A toothed belt is tightened by moving its lower wheel down a slot, 10.8 mm wide and 18 mm high, in a 12 mm plate. The wheel's axle is on the front of the plate, held by an M6 screw from behind, and can move 4 mm up or down from the slot's middle. Design the piece behind the plate that sits under that screw's head and is pushed down by an M5 jack screw, whose axis is 6 mm behind the plate and directly above the axle. The belt pulls the wheel upward with 1.2 kN, and with up to 2.3 kN in a hard stop. The jack screw's bracket begins 23 mm above the axle's centre, and 200 robots a year each need one.

This piece is a thick washer that can also be pushed. It must bridge the slot at every setting, so I make it 25 mm wide and 30 mm high. With the axle 4 mm off centre it still overlaps the slot's end by 2 mm.

A thickness of 12 mm puts the jack screw's axis in the middle of the top edge, so the push does not tip the block. The top is 15 mm above the axle, which leaves 8 mm below the bracket.

The jack screw's tip has about 11 mm² of contact: in a hard stop that is 2,300 / 11 ≈ 210 MPa, just below S235's yield point even without the friction of the clamped M6 screw. One 6.6 mm hole passes the M6 screw. The block is sawn from flat bar and drilled in a jig, with no milled face, then zinc plated.

The model, in build123d:

```python
"""Idler block. Lies under the idler axle's screw; the jack screw pushes it down to tighten the belt."""

import math
from build123d import *

XP = (1, 0, 0)
YP = (0, 1, 0)
ZP = (0, 0, 1)
CUT = Mode.SUBTRACT
CLEAR = {3: 3.4, 4: 4.5, 5: 5.5, 6: 6.6, 8: 9, 16: 17.5}
IDLER_BLOCK = (12, 25, 30)


def about(size, middle=0):
    return middle - size / 2, middle + size / 2


def facing(points, way):
    return [Plane(p, z_dir=way).location for p in points]


def outline(points):
    """A face through corners (u, v), or (u, v, radius) where they are rounded."""
    ends = []
    for before, here, after in zip(points[-1:] + points[:-1], points, points[1:] + points[:1]):
        p = Vector(*here[:2])
        if len(here) == 2:
            ends.append((p,))
            continue
        a, b = (Vector(*before[:2]) - p).normalized(), (Vector(*after[:2]) - p).normalized()
        half = math.radians(a.get_angle(b)) / 2
        reach = here[2] / math.tan(half)
        ends.append((p + a * reach, p + (a + b).normalized() * (here[2] / math.sin(half) - here[2]), p + b * reach))
    edges = [Edge.make_three_point_arc(*e) for e in ends if len(e) == 3]
    edges += [Edge.make_line(a[-1], b[0]) for a, b in zip(ends, ends[1:] + ends[:1]) if (a[-1] - b[0]).length > 1e-6]
    return Face(Wire(edges))


def panel(u, v, r=0):
    return outline([(a, b, r) if r else (a, b) for a, b in ((u[0], v[0]), (u[1], v[0]), (u[1], v[1]), (u[0], v[1]))])


def slab(axis, span, *faces, mode=Mode.ADD):
    """Extrudes sketches along an axis: they are drawn in (y, z) for x, (x, z) for y and (x, y) for z."""
    plane = {"x": Plane.YZ.offset(span[0]), "y": Plane.XZ.offset(-span[0]), "z": Plane.XY.offset(span[0])}[axis]
    way = {"x": XP, "y": YP, "z": ZP}[axis]
    extrude(Sketch([plane * f for face in faces for f in face.faces()]), amount=span[1] - span[0], dir=way, mode=mode)


def bore(points, way, steps):
    """Holes of one half section, (diameter, depth), that go in from faces looking toward way."""
    section = [(0, 0), *((d / 2, -z) for d, z in steps)]
    tool = Solid.revolve(Plane.XZ * outline(section + [(0, -steps[-1][1])] * bool(steps[-1][0])), 360, Axis.Z)
    add([place * tool for place in facing(points, way)], mode=CUT)


def drill(points, way, d, depth):
    bore(points, way, [(d, 0), (d, depth)])


with BuildPart() as block:
    slab("x", (-IDLER_BLOCK[0], 0), panel(about(IDLER_BLOCK[1]), about(IDLER_BLOCK[2])))
    drill([(0, 0, 0)], XP, CLEAR[6], IDLER_BLOCK[0])

result = block.part
```
